This lid closes a small see-through box of spare screws, and a 40 g pointing head stands on top of it. Measure from the middle of the lid's lower edge, z up, y along the box.

The tray below is 38.5 x 71 mm outside. Its rim, 38.0 x 70.5 mm, rises from z = 0 to 1.8. Four beads on the rim's long sides, at y = ±15, are 5 mm long and stand 0.3 mm proud, highest at z = 1.0. The lid has to hold on these and still pull off by hand.

The head's foot, 32.5 x 36.5 mm, is taped to the top near the middle and needs a flat seat. The tray holds about 25 cm³; together the two must hold 35. Keep within 80 x 45 mm in plan. Indoor use, 20,000 a year.

Clear polystyrene, injection moulded, shows the contents and gives the tape a smooth, flat top. The lid is 39.7 x 72.2 x 10.8 mm with 1.4 mm walls. The cavity above the tray's rim adds over 15 cm³, so the pair passes 35 with ease.

It stands 0.6 mm proud of the tray all round, which gives fingernails an edge to pull on. Over the lowest 1.8 mm the wall thins to a 0.8 mm skirt that slips over the rim with 0.05 mm of play a side.

The beads pass the skirt with 0.25 mm of interference and drop into grooves 6 mm long, so each has 0.5 mm of freedom at either end. The grooves are shallow enough for the skirt to spring off the core, and the tool needs no slides.

CAD program (FreeCAD, mm):

```python
"""Box lid."""

import math

import FreeCAD as App
import Part
from FreeCAD import Vector

DRAFT = 1  # degrees, on deep moulded walls
BLEND = 0.4  # rounded edges and roots of mouldings
BOX_L = 72.2
BOX_W = 39.7
BOX_R = 1.6
LID_H = 10.8
BOX_WALL = 1.4  # lid and tray alike
REBATE = 1.8
SKIRT = 0.8  # the lid's wall beside the rebate
RIM_PLAY = 0.05
RIM_INSET = SKIRT + RIM_PLAY  # the tray's rim, from the lid's outside
CATCH = 0.3  # beads on the tray's rim, in grooves of the lid's skirt: on with about 20 N, off with about 30
CATCH_L = 5
CATCH_PITCH = 30
CATCH_RISE = (0.6, 0.95, 1.05, 1.6)  # above the lid's edge: a bead's foot, its crest from and to, the end of its lead-in


def rounded_rectangle(width, length, radius, z=0):
    """Wire centred on the z axis."""
    x, y = width / 2, length / 2
    cx, cy = x - radius, y - radius
    up = Vector(0, 0, 1)
    return Part.Wire([
        Part.makeLine(Vector(x, -cy, z), Vector(x, cy, z)),
        Part.makeCircle(radius, Vector(cx, cy, z), up, 0, 90),
        Part.makeLine(Vector(cx, y, z), Vector(-cx, y, z)),
        Part.makeCircle(radius, Vector(-cx, cy, z), up, 90, 180),
        Part.makeLine(Vector(-x, cy, z), Vector(-x, -cy, z)),
        Part.makeCircle(radius, Vector(-cx, -cy, z), up, 180, 270),
        Part.makeLine(Vector(-cx, -y, z), Vector(cx, -y, z)),
        Part.makeCircle(radius, Vector(cx, -cy, z), up, 270, 360),
    ])


def drafted_block(width, length, radius, height, blend):
    """Block from z = 0, narrowing upwards by DRAFT, with its top edges rounded."""
    inset = height * math.tan(math.radians(DRAFT))
    bottom = rounded_rectangle(width, length, radius)
    top = rounded_rectangle(width - 2 * inset, length - 2 * inset, radius - inset, height)
    block = Part.makeLoft([bottom, top], True, True)
    return block.makeFillet(blend, [e for e in block.Edges if e.CenterOfMass.z > height - 0.01])


def catches(length):
    """Four beads along the long sides, from z = 0 at the lid's edge. The lead-in rises at 29 degrees, the back at 41."""
    root = BOX_W / 2 - RIM_INSET
    foot, low, high, top = CATCH_RISE
    beads = []
    for middle in (-CATCH_PITCH / 2, CATCH_PITCH / 2):
        y = middle - length / 2
        profile = Part.makePolygon([
            Vector(root, y, foot),
            Vector(root + CATCH, y, low),
            Vector(root + CATCH, y, high),
            Vector(root, y, top),
            Vector(root, y, foot),
        ])
        bead = Part.Face(profile).extrude(Vector(0, length, 0))
        beads += [bead, bead.mirror(Vector(0, 0, 0), Vector(1, 0, 0))]
    return beads


lid = drafted_block(BOX_W, BOX_L, BOX_R, LID_H, 0.5)
lid = lid.cut(drafted_block(BOX_W - 2 * BOX_WALL, BOX_L - 2 * BOX_WALL, 0.6, LID_H - BOX_WALL, BLEND))

# rebate for the tray's rim
rebate = Part.Face(rounded_rectangle(BOX_W - 2 * SKIRT, BOX_L - 2 * SKIRT, BOX_R - SKIRT))
lid = lid.cut(rebate.extrude(Vector(0, 0, REBATE)))
lid = lid.cut(catches(CATCH_L + 1))

result = lid
Part.show(result)
```
